Each side wall of our orchard vehicle's electrics tub has a hand opening, and it needs a lid that someone can take off in the field without tools. The opening is 380 mm long and 190 high, with 25 mm corners. Measured from its middle, the 5 mm wall has M5 threads at (±200, 0), (±60, ±105) and (±180, ±105). Thumb screws with 20 mm heads go into them. A foam seal lies between lid and wall, 3 mm thick when free and 2 mm when squeezed. The wheel housings begin 236 mm to either side of the middle. Mud, showers and wet grass reach the lid; it carries only the seal's pressure. We need four a year.

The lid has to press a foam frame evenly and stay flat, and nothing else loads it. A plain plate does that: 3 mm aluminium 5052, laser cut and powder coated, with no fold to make.

It laps the opening by 20 mm all round, so it measures 420 x 230 mm. That gives the foam a 20 mm land with the screw line in its middle, 10 mm from the edge, and the 20 mm screw heads end flush with the lid's edge. The ends stay 26 mm clear of the wheel housings.

Ten 5.5 mm holes match the threads. No two neighbouring screws are more than 120 mm apart, so the 3 mm plate has only short spans in which the foam could lift it. The corners keep the opening's 25 mm radius, which leaves nothing sharp for a hand or a branch.

The model, in CadQuery:

```python
"""Service lid, drawn where it sits on the wall: x runs along the wall, y up, and z outward from the wall's inner face. The opening's middle is at x 0, y 330."""

import cadquery as cq

CLEARANCE = {2.5: 2.9, 3: 3.4, 4: 4.5, 5: 5.5, 6: 6.6, 8: 9, 10: 11}


def corners(across_x, across_y):
    return sorted({(i * across_x / 2, j * across_y / 2) for i in (-1, 1) for j in (-1, 1)})


SIDE_THICK = 5
TUB_JOINT = 2
SERVICE_OPENING, SERVICE_Z, SERVICE_CORNER, LID_LAP, LID_THICK, THUMB_SCREW = (380, 190), 330, 25, 20, 3, (5, 10, 20, 4)  # screw: thread, length, head across and high
LID_SCREWS = [p for across in ((SERVICE_OPENING[0] + LID_LAP, 0), *((span, SERVICE_OPENING[1] + LID_LAP) for span in (120, 360))) for p in corners(*across)]

result = (
    cq.Workplane("XY", origin=(0, SERVICE_Z, SIDE_THICK + TUB_JOINT))
    .rect(*(size + 2 * LID_LAP for size in SERVICE_OPENING))
    .extrude(LID_THICK)
    .edges("|Z")
    .fillet(SERVICE_CORNER)
    .faces(">Z")
    .workplane(origin=(0, SERVICE_Z, 0))
    .pushPoints(LID_SCREWS)
    .hole(CLEARANCE[THUMB_SCREW[0]])
)
```
